Each arm of a folding drone needs a root that turns on the hinge and stiffens the arm's soft nylon shell; 400 a year, one design for all four corners. Datum: hinge axis and arm underside, x toward the 28 mm motor at 114 mm. Two flanged bushes, 6 mm outside, carry a 5 mm pin between fork cheeks at z = -1 and 12.8. Between them a roller 8.6 mm across and 4.9 mm high guides three 1.7 mm leads into the arm. The bushes' flanges are 1 mm thick, and a wave washer fills 0.8 mm above the upper one. In both left arms an antenna's 1.1 mm lead, with a 3.5 mm plug, enters the root's side at x = 58, z = 6.8, in grommets for 4.5 mm holes. At the front it leaves straight across by the other side; at the rear it runs on through the hinge beside the motor's leads, as does one from each front leg. A sprung cone, 8° a side and 8.5 mm across at z = 8.3, stands 11.5 mm behind the hinge, 1.5° aside. It locks the arm open and after 84° of folding, either way. Fork stops meet flanks 6.25 mm off centre. The shell is 16.5 mm wide; its back rises from z = 10.5 at x = 8 to 21.5 at x = 98. From x = 85 a lid fills the lowest 3 mm, and 2 mm screws stand at x = 88.5, y = ±5.75. The motor lifts with up to 39 N; 90 g there must ring well above the rotors' 95 Hz in hover.

Stiffness decides, so the root runs on as a spar to x = 96.5, just short of the 28 mm motor. I mill it from 7075 and hard anodise it, since the lock's cone rubs in it. The spar is 11.5 mm wide and 9.6 mm deep at its root. Less the 5 mm lead bore that is 690 mm⁴, which gives 0.0069 mm/N and about 200 Hz for a mass level with the spar. That takes the root as rigidly held. The bushes and the fork give too, and the motor stands above the spar, so the arm will ring lower: as much give again in the hinge would leave about 140 Hz. Tap a built arm in its fork and measure it before you rely on the margin. At 39 N the root sees 30 MPa.

It deepens with the shell to 13 mm. From x = 34 to 72 the bore opens into a drained trough, so the leads can rise over the tip. The tip narrows to 6 mm to pass between the two screws, and is stepped up over the lid.

Two lugs leave a 5.2 mm slot for the roller. The upper has three tapered notches, 87° apart: one for the open arm and one for folding each way, so one piece serves every corner. The spar is bedded in the shell in toughened epoxy, which fills a 0.1 mm gap. A threaded hole in one flank at x = 26 takes an M2 screw that holds the shell as well.

The model, in FreeCAD:

```python
"""Knuckle. Heights are taken from the ground: the arm's underside, the brief's z = 0, is at z = 95 here."""

import math
import FreeCAD as App
import Part
from FreeCAD import Vector

SIDES = (-1, 1)
ARM_LENGTH = 114
FOLD = 84  # a folded arm lies along the fuselage
ARM_Z = 95
ARM_R = 8.25
ARM_ROOT_TOP, ARM_PEAK, PEAK_AT = 105.5, 116.5, 98
NECK_HALF = 6.25
LID_FROM = 85
LID_FLOOR = 3
SIDE_SCREW_AT = 26
COAX_AT = 58
COAX_Z = 101.8
KNUCKLE_R, KNUCKLE_TOP, KNUCKLE_SLOT, SLOT_END, SHOULDER, KNUCKLE_FILLET = 9, 106, (97.8, 103), 10.5, 13.5, 3.3
TANG_W = 11.5
TANG_COVER = 1.6
TANG_CHAMFER = 2.5
TANG_ROOT = 4.8
TANG_TOP = 108
TANG_END = 96.5
TANG_PLAY = 0.3
TANG_TAPER, TANG_BLEND, TIP_W, TIP_TOP = (72, 78), 6, 6, 106  # the tang's tip passes between the lid's screws
TROUGH_AT, TROUGH_W, TROUGH_Z, TROUGH_DRAIN, TANG_COAX_HOLE = (37, 68), (5.2, 7.6), 97.5, 2.5, 4.5
LEAD_Z = sum(KNUCKLE_SLOT) / 2
LINER = (5, 4.4)
PIN_PLAY = 0.08
BUSH_D = 6
LOCK_AT, LOCK_ASIDE, NOTCH_PLAY = 11.5, 1.5, 0.22  # the lock stands 1.5 degrees beside its notch, so that its cone wedges the arm against the stop
LOCK_Z = 103.3
LOCK_D = 10
CONE_H = 5
CONE_ANGLE = 8

UP = Vector(0, 0, 1)
ALONG_X = Vector(1, 0, 0)
ALONG_Y = Vector(0, 1, 0)


def polar(r, angle, at=(0, 0)):
    return (at[0] + r * math.cos(math.radians(angle)), at[1] + r * math.sin(math.radians(angle)))


def both_sides(half):
    """A closed outline from its right half."""
    return [*half, *[(-x, y) for x, y in half[::-1] if x]]


def lead_in(d, mouth, way, size=0.4):
    """A chamfer at the mouth of a hole on the z axis that goes on in that way."""
    wide, narrow = d / 2 + size, d / 2 - size
    return Part.makeCone(wide, narrow, 2 * size, Vector(0, 0, mouth), UP * way)


def block(x0, x1, y0, y1, z0, z1):
    return Part.makeBox(x1 - x0, y1 - y0, z1 - z0, Vector(x0, y0, z0))


def outline(points):
    return Part.Face(Part.makePolygon([*points, points[0]]))


def line(start, end):
    return Part.LineSegment(start, end).toShape()


def arc(start, middle, end):
    return Part.Arc(start, middle, end).toShape()


def arm_top(s):
    return ARM_ROOT_TOP + (ARM_PEAK - ARM_ROOT_TOP) * (s - 8) / (PEAK_AT - 8)


TIP_STEP, TIP_Z = LID_FROM - TANG_PLAY, ARM_Z + LID_FLOOR + TANG_PLAY


def tang_back(s):
    return arm_top(s) - TANG_COVER


def tang_section(s):
    """The tang's flanks and chamfered back, carried on below the arm."""
    half, top = TANG_W / 2, tang_back(s)
    points = both_sides([(half, ARM_Z - TANG_W), (half, top - TANG_CHAMFER), (half - TANG_CHAMFER, top)])
    return outline([Vector(s, y, z) for y, z in points])


def tang_plan():
    """The tang seen from above, as a prism from the arm's underside."""
    half, tip = TANG_W / 2, TIP_W / 2
    side = [(SHOULDER, half), (TANG_TAPER[0], half), (TANG_TAPER[1], tip), (TANG_END, tip)]
    points = [*[(x, -y) for x, y in side], *side[::-1]]
    plan = outline([Vector(x, y, ARM_Z) for x, y in points]).extrude(UP * (TANG_TOP - ARM_Z))
    corners = [e for e in plan.Edges if abs(e.CenterOfMass.x - TANG_TAPER[1]) < 0.01]
    return plan.makeFillet(TANG_BLEND, corners)


def tang():
    """The arm's spar: flush with its underside, it deepens with its back, and ends just short of the motor"""
    start = SHOULDER + TANG_ROOT
    run = Vector(TANG_END - start, 0, tang_back(TANG_END) - tang_back(start))
    root = tang_section(SHOULDER).extrude(ALONG_X * (start - SHOULDER))
    spar = root.fuse(tang_section(start).extrude(run * ((run.Length + 1) / run.Length)))
    spar = spar.common(tang_plan())
    spar = spar.cut(block(TROUGH_AT[1], ARM_LENGTH, -ARM_R, ARM_R, TIP_TOP, ARM_PEAK))
    return spar.removeSplitter()


def trough():
    """It narrows toward the bore, and guides the leads into it."""
    (near, far), (small, large) = TROUGH_AT, [w / 2 for w in TROUGH_W]
    lean = math.degrees(math.acos((small - large) / (far - near)))
    first, last = [[Vector(*polar(r, s * lean, (x, 0)), TROUGH_Z) for s in SIDES] for r, x in ((small, near), (large, far))]
    plan = Part.Wire([
        arc(first[1], Vector(near - small, 0, TROUGH_Z), first[0]),
        line(first[0], last[0]),
        arc(last[0], Vector(far + large, 0, TROUGH_Z), last[1]),
        line(last[1], first[1]),
    ])
    return Part.Face(plan).extrude(UP * (TANG_TOP - TROUGH_Z))


LOCK_R = (LOCK_D - PIN_PLAY) / 2
NOTCH_ANGLES = [180 + k * (FOLD + 2 * LOCK_ASIDE) for k in (-1, 0, 1)]  # an arm folds one way at the front, the other at the rear


def cone_r(height):
    """The radius of the lock's cone, so high above its tip."""
    return LOCK_R - (CONE_H - height) * math.tan(math.radians(CONE_ANGLE))


def notch_r(z):
    return cone_r(z - LOCK_Z) + NOTCH_PLAY


def lug(radius, z0, z1):
    """A round lug on the straight neck."""
    meet = math.sqrt(radius**2 - NECK_HALF**2)
    left, right = Vector(meet, NECK_HALF, z0), Vector(meet, -NECK_HALF, z0)
    end_left, end_right = Vector(SHOULDER, NECK_HALF, z0), Vector(SHOULDER, -NECK_HALF, z0)
    plan = Part.Wire([
        arc(left, Vector(-radius, 0, z0), right),
        line(right, end_right),
        line(end_right, end_left),
        line(end_left, left),
    ])
    solid = Part.Face(plan).extrude(UP * (z1 - z0))
    if radius > NECK_HALF:
        corners = [e for e in solid.Edges if e.BoundBox.ZLength > (z1 - z0) / 2 and abs(e.CenterOfMass.x - meet) < 0.01]
        solid = solid.makeFillet(KNUCKLE_FILLET, corners)
    return solid


def make_knuckle():
    """The root of an arm: two lugs, the upper with tapered notches for the lock, and a hollow tang that stiffens the whole arm."""
    low, high = KNUCKLE_SLOT
    knuckle = tang()
    knuckle = knuckle.cut(block(TIP_STEP, TANG_END, -TIP_W, TIP_W, ARM_Z, TIP_Z))  # the seat's lid closes under the tip
    knuckle = knuckle.fuse(lug(NECK_HALF, ARM_Z, high)).removeSplitter()
    knuckle = knuckle.fuse(lug(KNUCKLE_R, high, KNUCKLE_TOP)).removeSplitter()
    cuts = [block(-KNUCKLE_R, SLOT_END, -KNUCKLE_R, KNUCKLE_R, low, high)]
    for angle in NOTCH_ANGLES:
        cuts.append(Part.makeCone(notch_r(high), notch_r(KNUCKLE_TOP), KNUCKLE_TOP - high, Vector(*polar(LOCK_AT, angle), high)))
    cuts += [
        Part.makeCylinder(BUSH_D / 2, KNUCKLE_TOP - ARM_Z, Vector(0, 0, ARM_Z)),
        lead_in(BUSH_D, ARM_Z, 1, size=0.3),
        lead_in(BUSH_D, KNUCKLE_TOP, -1, size=0.3),
        # the leads' bore and their drained trough, and the cross hole for an antenna's lead
        Part.makeCylinder(LINER[0] / 2, TROUGH_AT[0] - SLOT_END, Vector(SLOT_END, 0, LEAD_Z), ALONG_X),
        trough(),
        Part.makeCylinder(TROUGH_DRAIN / 2, TROUGH_Z - ARM_Z, Vector(TROUGH_AT[1], 0, ARM_Z)),
        Part.makeCylinder(TANG_COAX_HOLE / 2, 2 * TANG_W, Vector(COAX_AT, -TANG_W, COAX_Z), ALONG_Y),
        Part.makeCylinder(1, TANG_W, Vector(SIDE_SCREW_AT, 0, LEAD_Z), ALONG_Y),
    ]
    for tool in cuts:
        knuckle = knuckle.cut(tool)
    return knuckle.removeSplitter()


result = make_knuckle()
Part.show(result)
```
